In a robot's wrist, a small roller tensions a belt from inside its loop. The roller turns on a bearing, and the bearing sits on an eccentric pin.

Heights are from the recess floor that the pin stands on:
- Recess 34 mm across. The pin's axis stands 2 mm off its centre, and swings round it to set the tension.
- Pin: 12.8 mm diameter up to 6 mm, then a 10 mm spigot.
- Bearing 10 × 19 × 7 mm, from 6 to 13 mm; its outer ring is 16 mm inside and must turn with the roller.
- Belt: HTD 5M, 9 mm wide, from 5 to 14 mm, teeth inward. Eighteen teeth suit the layout.
- It must not let the belt drop toward the recess.
- Belt pull up to 90 N, about 5,800 rpm.
- The wrist may run 60 °C warmer than the room where it was assembled.

Make 400 a year.

The belt's teeth face the roller, so it needs grooves. Eighteen of them at 5 mm pitch make it 27.5 mm in diameter, and after the 2.2 mm grooves about 2 mm of wall is left round the bearing. I turn it from 7075-T6 and mill the grooves.

The fit needs care, because aluminium grows more than the steel ring. Over 60 °C a 19 mm seat opens by about 0.014 mm. I bore it to 18.98 mm, so that a full-size ring has 0.02 mm of interference and keeps 0.006 mm when warm; the bearing should have C3 clearance to allow for that. But a ring may be 0.009 mm under size, and would then be 0.003 mm loose when warm, so it must be pressed in with retaining compound.

The bearing presses in from the open side against a shoulder with a 16 mm bore, which supports the outer ring and clears the 12.8 mm pin. The toothed part is 11 mm wide. Below it a 29 mm flange keeps the belt out of the recess, and clears the recess's wall by 0.5 mm. The lower face ends 0.5 mm above the recess floor.

CAD program (FreeCAD, mm):

```python
"""Idler pulley."""

import math
import FreeCAD as App
import Part
from FreeCAD import Vector

ORIGIN = Vector(0, 0, 0)
PZ = Vector(0, 0, 1)
TIGHT = 0.01  # step of interference; this bearing's seat takes two

BELT_PITCH = 5
BELT_LAND = 0.57


def pulley_d(teeth):
    return round(teeth * BELT_PITCH / math.pi - 2 * BELT_LAND, 2)


A5_BELT_WIDE = 9  # another belt, as wide as this roller's
IDLER_TEETH = 18

PULLEY_FACE = A5_BELT_WIDE + 2
GROOVE_D = 3.2
GROOVE_DEEP = 2.2

start, z0, z1 = 0.5, 4, 4 + PULLEY_FACE
flange, d = 29, pulley_d(IDLER_TEETH)
bore, seat, seat_floor = 16, 19 - 2 * TIGHT, 6
edge = 0.3

# Corners (diameter, height): up the outside, down the bore
profile = [
    (flange - 2 * edge, start),
    (flange, start + edge),
    (flange, z0 - edge),
    (flange - 2 * edge, z0),
    (d, z0),
    (d, z1 - edge),
    (d - 2 * edge, z1),
    (seat + 2 * edge, z1),
    (seat, z1 - edge),
    (seat, seat_floor),
    (bore + 2 * edge, seat_floor),
    (bore, seat_floor - edge),
    (bore, start + edge),
    (bore + 2 * edge, start),
]
points = [Vector(c[0] / 2, 0, c[1]) for c in profile]
blank = Part.Face(Part.makePolygon(points + points[:1])).revolve(ORIGIN, PZ, 360)

# A groove with a round floor, open to the outside
r = GROOVE_D / 2
floor = d / 2 - GROOVE_DEEP
outer = floor + 6
a, b = Vector(floor + r, r, z0), Vector(floor + r, -r, z0)
c, e = Vector(outer, -r, z0), Vector(outer, r, z0)
groove_wire = Part.Wire([
    Part.Arc(a, Vector(floor, 0, z0), b).toShape(),
    Part.LineSegment(b, c).toShape(),
    Part.LineSegment(c, e).toShape(),
    Part.LineSegment(e, a).toShape(),
])
groove = Part.Face(groove_wire).extrude(Vector(0, 0, z1 - z0))
grooves = [groove.rotated(ORIGIN, PZ, k * 360 / IDLER_TEETH) for k in range(IDLER_TEETH)]

result = blank.cut(grooves).removeSplitter()
Part.show(result)
```
